- Closes the front of a hollow vacuum bar and gives access to its vacuum for a switch and a gauge.
- Datum: the centre of the bar's end face, 116 mm wide and 48 mm high. The chamber behind is 76 × 32 mm.
- Bar threads: M5, 15 mm deep, at x = ±46, y = ±16.
- A rubber gasket between is squeezed to 1.6 mm.
- The vacuum switch has an M10 stem, 8 mm long, and stands upright on top.
- The gauge port is M10, faces forward, and is normally plugged. The plug has a 10 mm stem and a collar 15 mm wide and 4 mm high.
- Vacuum 0.8 bar: about 195 N inward.
- Cartons pass in front, so nothing of the fastening may stick out.
- 300 a year.

The vacuum load is small; the ports decide this part. The switch enters from above, in the middle of the thickness, and 30 mm leaves 10 mm of metal on each side of its M10 thread. That makes it a milled block of 6061-T6, anodised blue.

The switch's hole runs 25 mm down to the centre, where it meets an 8 mm hole drilled 20 mm in from the chamber. The gauge port goes straight through at (10, −9), inside the chamber's outline, with more than 4 mm of wall to the other hole.

Four M5 heads are sunk 6 mm. With M5 × 35 screws, 24 mm of metal and the gasket leave about 9 mm of thread in the bar.

The gauge port's plug is sunk too: on a flat front its collar would stand 4 mm out, where the cartons pass. A counterbore 20 mm wide and 5 mm deep puts the collar 1 mm below the face. The 13 mm of thread under it takes the plug's 10 mm stem, with thread sealant. A gauge seats on the same floor, which has room for a hexagon of up to 17 mm across flats.

The face is 116 × 50 mm, 1 mm over the bar above and below, with 5 mm corners.

CAD program (FreeCAD, mm):

```python
"""Blue end. The origin is the centre of its rear face, 1.6 mm in front of the bar's end face; z runs forward and y up."""

import FreeCAD as App
import Part
from FreeCAD import Vector


def holes(spots, out, d, depth, thread=0):
    """Drilled holes that open toward `out`; with a thread length they are tapped, and d is the thread's size."""
    drill_size = TAP_DRILL[d] if thread else d
    cutters = [Part.makeCylinder(drill_size / 2, depth, Vector(*spot), -out) for spot in spots]
    if thread:
        cutters += [Part.makeCylinder(d / 2, thread, Vector(*spot), -out) for spot in spots]
    return cutters


def seats(spots, out, outer, height):
    """Milled round faces that look toward `out`, cut from `height` above."""
    return [Part.makeCylinder(outer / 2, height + 0.5, Vector(*spot), out) for spot in spots]


UP = Vector(0, 0, 1)
DOWN = Vector(0, 0, -1)
NORTH = Vector(0, 1, 0)
TAP_DRILL = {3: 2.5, 4: 3.3, 5: 4.2, 6: 5, 8: 6.8, 10: 8.5, 12: 10.2, 16: 14, 20: 17.5}
CLEAR = {3: 3.4, 4: 4.5, 5: 5.5, 6: 6.6, 8: 9, 10: 11, 12: 13.5, 16: 17.5, 20: 22}


def level(spots, z):
    return [(p[0], p[1], z) for p in spots]


PORT = 10  # gauge port
BAR_W = 116
BAR_H = 48
BAR_END_SCREWS = [(x, z) for x in (-46, 46) for z in (-16, 16)]
BLUE_T = 30
SWITCH_THREAD = 10

PORT_SUNK = 5  # the plug's collar is 4 high, and stays below the front
BLUE_SIZE, BLUE_CORNER, BLUE_SUNK, BLUE_PORT = (BAR_W, BAR_H + 2), 5, 6, (10, -9, BLUE_T - PORT_SUNK)
BLUE_SEATS = [
    *seats(level(BAR_END_SCREWS, BLUE_T - BLUE_SUNK), UP, 10, BLUE_SUNK),
    *seats([BLUE_PORT], UP, 20, PORT_SUNK),
]
BLUE_HOLES = [
    *holes(level(BAR_END_SCREWS, BLUE_T - BLUE_SUNK), UP, CLEAR[5], BLUE_T - BLUE_SUNK),
    *holes([(0, 0, 0)], DOWN, 8, 20),  # from the chamber to the vacuum switch
    *holes([BLUE_PORT], UP, PORT, BLUE_T - PORT_SUNK, 13),  # for a vacuum gauge
    *holes([(0, BLUE_SIZE[1] / 2, BLUE_T / 2)], NORTH, SWITCH_THREAD, BLUE_SIZE[1] / 2, 10),
]

part = Part.makeBox(BLUE_SIZE[0], BLUE_SIZE[1], BLUE_T, Vector(-BLUE_SIZE[0] / 2, -BLUE_SIZE[1] / 2, 0))
part = part.makeFillet(BLUE_CORNER, [e for e in part.Edges if e.BoundBox.ZLength > BLUE_T / 2])
for cutter in BLUE_SEATS + BLUE_HOLES:
    part = part.cut(cutter)

result = part.removeSplitter()
Part.show(result)
```
